Three motor leads plug into the front wall of a drone's controller, and vibration must not work them loose. This part holds them in.

Datum: the edge where the controller's front face meets its underside, taken as sharp. The real corner is rounded to a 3 mm radius, which clears a fillet of up to that size inside the part.
- Plug centres are 16.5, 28.5 and 40.5 mm up the front face, in one line.
- Each plug has a 7.5 mm body that stands out of the wall, and a collar, 8.8 mm across, that sits just inside it, flush with the face.
- An M3 thread in the underside, 4.2 mm behind the front face, lies in the plane of the plugs.
- That plane is 6.45 mm from the joint of the controller's lid, which must open with this part in place.
- Swapped leads would reverse the motor. The part should help to keep their order.
- Rain and spray; 800 a year.

The front face and the underside meet at a right angle, so a slice of stock aluminium angle fits both. It is sawn 12 mm wide from 3 mm thick 6061, drilled in a jig and anodised. No mould or die is needed.

The long leg, 50 mm, lies on the front face. Its three 7.7 mm holes pass the plug bodies with 0.1 mm clearance all round, but cover each 8.8 mm collar by 0.55 mm, so no plug can back out. The short leg, 20 mm, goes under the controller and has one 3.4 mm hole for the M3 screw. One screw thus secures three plugs.

At 12 mm the strip ends 0.45 mm short of the lid's joint and still leaves 2.15 mm beside each hole.

The leads are threaded through before their plugs are crimped on. The screw fits only with the short leg underneath, so the order of the leads stays as it was built.

The part in build123d (millimetres):

```python
"""Plug keeper. About its outer corner. It is threaded on the motor's leads before their plugs are crimped, and so keeps the phases in order"""

from build123d import *

CASE_W = 57
BULLET_D = 7.5
PHASE_YS = (12, 0, -12)
KEEPER, KEEPER_T, KEEPER_W = (20, 50), 3, 12  # an angle that holds the three plugs in; its short leg can be screwed to the controller's underside only
KEEPER_HOLE, KEEPER_SCREW_X = BULLET_D + 0.2, 4.2


def bore(at, way, d, depth):
    """A cutter for a hole from a point, along a direction."""
    return Solid.make_cylinder(d / 2, depth, Plane(origin=at, z_dir=way))


KEEPER_CORNER = (-KEEPER_T, -CASE_W / 2 - KEEPER_T)
KEEPER_HOLES = [((0, y - KEEPER_CORNER[1], 0), (1, 0, 0), KEEPER_HOLE) for y in PHASE_YS] + [((KEEPER_SCREW_X + KEEPER_T, 0, 0), (0, 1, 0), 3.4)]

with BuildPart() as keeper:
    with BuildSketch():
        Rectangle(KEEPER[0], KEEPER_T, align=Align.MIN)
        Rectangle(KEEPER_T, KEEPER[1], align=Align.MIN)
    extrude(amount=KEEPER_W / 2, both=True)
    add([bore(at, way, d, KEEPER_T) for at, way, d in KEEPER_HOLES], mode=Mode.SUBTRACT)

result = keeper.part
```
